A warning beacon plugs onto our mower, on a 24 mm spigot to DIN 14620. Please design that spigot. Datum: its foot, on a 4 mm painted steel deck; y forward, z up. A 16 mm hole in the deck below brings up the cable.

A hinged lid lies over the deck. The spigot passes through a slot in it, whose edge trim tops out at z = 106. The beacon's socket needs at least 40 mm of free length above that. The lid's hinge line is at y = 577, z = 6. Measured from the hinge, the slot reaches from 561 to 609 mm, and the lid must open without touching the spigot.

A branch may push the top with 300 N. The beacon is clamped on and taken off often, in all weathers. 80 a year.

The socket sets the minimum length: 106 + 40 = 146 mm. The lid sets the maximum. Its slot swings round the hinge, and the spigot's top rear edge must stay within 609 mm of it; a length of about 161 mm would touch. I take 150 mm, where that edge lies at 606 mm.

Paint would soon be scraped off by the clamp, so I use bare stainless 304. Tube of 24 × 3 mm needs only sawing to length. Its 18 mm bore clears the 16 mm cable hole all round.

The 300 N push bends the foot with 300 × 150 = 45 N m. Over a section modulus of 928 mm³ this is 48 MPa, which leaves margin for the weld to the deck. There are no cross holes or steps, so the outside stays a plain cylinder for the socket.

The part in build123d (millimetres):

```python
"""Beacon spigot. 24 mm spigot to DIN 14620."""

import math
from build123d import *

SPIGOT_D = 24
SPIGOT_WALL = 3


def outline(points, r=0, mode=Mode.ADD):
    """A polygon in the open sketch. Corners take radius r, or the third number of their point."""
    corners = [Vector(*p[:2]) for p in points]
    radii = [p[2] if len(p) > 2 else r for p in points]
    if sum(a.cross(b).Z for a, b in zip(corners, corners[1:] + corners[:1])) < 0:
        corners, radii = corners[::-1], radii[::-1]
    runs, edges = [], []
    for k, (p, radius) in enumerate(zip(corners, radii)):
        back, on = (corners[k - 1] - p).normalized(), (corners[(k + 1) % len(corners)] - p).normalized()
        half = math.radians(back.get_angle(on)) / 2
        runs.append((p + back * (radius / math.tan(half)), p + (back + on).normalized() * (radius / math.sin(half) - radius), p + on * (radius / math.tan(half))))
    for run, following, radius in zip(runs, runs[1:] + runs[:1], radii):
        edges += [Edge.make_three_point_arc(*run)] if radius else []
        edges += [Edge.make_line(run[2], following[0])] if (run[2] - following[0]).length > 1e-6 else []
    add(Face(Wire(edges)), mode=mode)


def turned(profile, mode=Mode.ADD):
    """A profile of (diameter, z), revolved about z."""
    with BuildSketch(Plane.XZ) as section:
        outline([(d / 2, z) for d, z in profile])
    revolve(section.sketch, Axis.Z, mode=mode)


outer = SPIGOT_D
bore = SPIGOT_D - 2 * SPIGOT_WALL
width = 150
start = 0

with BuildPart() as part:
    turned([(bore, start), (outer, start), (outer, start + width), (bore, start + width)])

result = part.part
```
